An air regulator is fixed by its threaded neck, either through a panel or to a wall bracket. A nut on the neck clamps the sheet.

- Neck: M42 × 1.5, in glass-filled nylon, rising 10 mm above the shoulder that the sheet lies on.
- Sheet: 2.3 to 3.5 mm thick, with a 42.5 mm hole.
- The setting knob above the neck is 40.0 mm across and stays on; the nut must pass over it.
- With the bracket fitted, an upright plate stands 38.7 mm from the neck's axis, and fingers must get in between.
- Tightened by hand, without tools.
- It should keep the unit from turning when the knob is worked with up to 1.5 N·m.
- The upper face stays in view.
- −5 to 60 °C, some oil mist.
- 100,000 a year, one per unit.

With a 3.5 mm panel, 6.5 mm of neck is left. The nut is 5.7 mm high, which gives nearly four turns of thread. It is moulded in the same kind of glass-filled nylon as the neck, so the two grow alike with heat, and the mould forms the thread on an unscrewing core. An M42 × 1.5 thread is about 40.4 mm across its crests, so the nut just clears the knob.

The outside is 52 mm. That covers the sheet's hole by 4.75 mm, or 2.75 mm at the scallops, and leaves 12.7 mm for fingers beside the bracket. Four shallow scallops, 2 mm deep, give the hand its grip.

Holding 1.5 N·m by friction on both sides of the sheet takes about 1,500 / (2 × 0.2 × 23.5) = 160 N of clamping. Whether fingers reach that is to be tested.

Between the scallops the rim would be 5 mm thick and would sink as it cools. Curved slots 1.6 mm wide core it out from below, where the sheet hides them.

CAD program (build123d, mm):

```python
"""Panel nut."""

from build123d import *

NECK_THREAD = (42, 1.5)  # M42 x 1.5, for a 42.5 panel hole
PANEL_NUT_R = 26
PANEL_NUT_H = 5.7
PANEL_NUT_AF = 48
UP = (Align.CENTER, Align.CENTER, Align.MIN)
CUT = Mode.SUBTRACT


def sketch(points, plane=Plane.XZ):
    """A closed outline; a third number rounds that corner."""
    with BuildSketch(plane) as outline:
        Polygon(*[p[:2] for p in points], align=None)
        for x, y, radius in [p for p in points if len(p) == 3]:
            fillet(outline.vertices().sort_by_distance((x, y, 0))[0], radius)
    return outline.sketch


with BuildPart() as nut:
    revolve(sketch([(NECK_THREAD[0] / 2, 0), (PANEL_NUT_R, 0), (PANEL_NUT_R - 0.15, PANEL_NUT_H, 0.5), (NECK_THREAD[0] / 2, PANEL_NUT_H)]), Axis.Z)
    with PolarLocations(PANEL_NUT_AF / 2 + 60, 4, 45):  # finger scallops
        Cone(60, 60.15, PANEL_NUT_H, align=UP, mode=CUT)
    with BuildSketch(), PolarLocations(0, 4):  # coring
        SlotArc(Edge.make_circle((PANEL_NUT_R + NECK_THREAD[0] / 2) / 2, start_angle=-24, end_angle=24), 1.6)
    extrude(amount=PANEL_NUT_H - 2.2, taper=2, mode=CUT)

result = nut.part
```
